Two hot pipes run level, one above the other, over the mild steel top plate of a furnace's lid, and partway along they need a support that also holds up their sheet-metal guard. Above the lid's top plate, the relief pipe, Ø26.9 mm, has its axis at 95 mm and the exhaust pipe, Ø21.3 mm, at 145 mm; each weighs about 11 N, and both end in hoses, grow lengthwise, rise about 3 mm and shift about 4 mm sideways, away from the lid's middle, as the lid heats. The guard, of which there is one on each of the 60 furnaces built a year, is 90 mm wide inside, its 45° roof slopes would meet 189.7 mm above the plate but for a bend of 2.25 mm inside radius, and an M6 screw through each leg, 35 mm above the plate, must find a thread here.

Support and guard frame can be one upright plate, because the guard's inside is also the outline that the pipes need round them. I cut it by laser from 12 mm S235, which welds straight to the lid's top plate.

- **Slots:** the pipes pass through slots 27 and 32.6 mm wide and 28 and 33.6 mm high, so they slide as they lengthen. Each way, 1.7 mm of this is play. Another 5 mm of height lets the pipes rise 3 mm without lifting the plate or bending. Round holes would hold them down. Another 4 mm of width, all on the side away from the lid's middle, lets them shift 4 mm. The play alone would leave 0.85 mm on each side of a pipe; the plate would hold back the other 3 mm, bend the pipes and twist their threaded joints on the lid in the direction that unscrews them. It would do the same if it were welded on back to front, so the slots' wider side must face away from the lid's middle.
- **Outline:** 90 mm wide with a 45° gable, it fills the guard and keeps it in shape. The gable stands 0.8 mm clear of the roof, and its tip is rounded to 5 mm to stay clear of the guard's bend.
- **Thickness:** the guard's screws enter the plate's edges. An M6 thread in 12 mm leaves 3 mm on each side. The threads are 13 mm deep.

The part in OpenSCAD (millimetres):

```openscad
// Pipe stay. The origin lies on the exhaust pipe's axis, 145 mm above the lid's top plate, in the middle of the stay's thickness; x runs along the pipes, y away from the lid's middle, z up.

$fn = 96;

LID_TOP = 1675;
PORT_TOP = 1710;
RELIEF_PIPE_D = 26.9;
RELIEF_OUTLET_Z = 60;
DIP_TOP = 1798;
EXHAUST_D = 21.3;
EXHAUST_ELBOW_H = 22;
EXHAUST_Z = DIP_TOP + EXHAUST_ELBOW_H;
PIPE_STAY_T = 12;
PIPE_STAY_PLAY = 1.7;
PIPE_STAY_RISE = 5;
PIPE_STAY_SHIFT = 4;
PIPE_GUARD_HALF = 45;
PIPE_GUARD_T = 1.5;
PIPE_GUARD_SCREW_Z = -110;
GUARD_THREAD = 13;
AIR_BOLT_D = 6;
THREAD_PITCH = 1;
THREAD_CORE_D = 5;
GABLE_R = 5;
eps = 0.01;

function core_depth(depth) = depth + ceil(3 * THREAD_PITCH);

// A place with z pointing along +y (side 1) or -y (side -1).
module facing(x, y, z, side) {
    translate([x, y, z]) rotate([-90 * side, 0, 0]) children();
}

// A blind thread along -z; its core hole runs on for three pitches.
module tapped_hole(d, depth) {
    translate([0, 0, -depth]) cylinder(d = d, h = depth + eps);
    translate([0, 0, -core_depth(depth)]) cylinder(d = THREAD_CORE_D, h = core_depth(depth) + eps);
}

module gable_outline() {
    half = PIPE_GUARD_HALF;
    foot = LID_TOP - EXHAUST_Z;
    hull() {
        translate([-half, foot]) square([2 * half, -PIPE_GUARD_T - foot]);
        translate([0, half - PIPE_GUARD_T - GABLE_R * sqrt(2)]) circle(r = GABLE_R);
    }
}

// it stands on the lid, and its edges are tapped for the guard
module guard_end() {
    difference() {
        rotate([90, 0, 90])
            linear_extrude(PIPE_STAY_T, center = true) gable_outline();
        for (side = [-1, 1])
            facing(0, side * PIPE_GUARD_HALF, PIPE_GUARD_SCREW_Z, side)
                tapped_hole(AIR_BOLT_D, GUARD_THREAD);
    }
}

// The hot pipes rise, and shift away from the lid's middle.
module pipe_slot(z, d) {
    hull()
        for (shift = [0, PIPE_STAY_SHIFT], rise = [0, PIPE_STAY_RISE])
            translate([shift, z + rise]) circle(d = d + PIPE_STAY_PLAY);
}

difference() {
    guard_end();
    rotate([90, 0, 90])
        linear_extrude(2 * PIPE_STAY_T, center = true) {
            pipe_slot(0, EXHAUST_D);
            pipe_slot(PORT_TOP + RELIEF_OUTLET_Z - EXHAUST_Z, RELIEF_PIPE_D);
        }
}
```
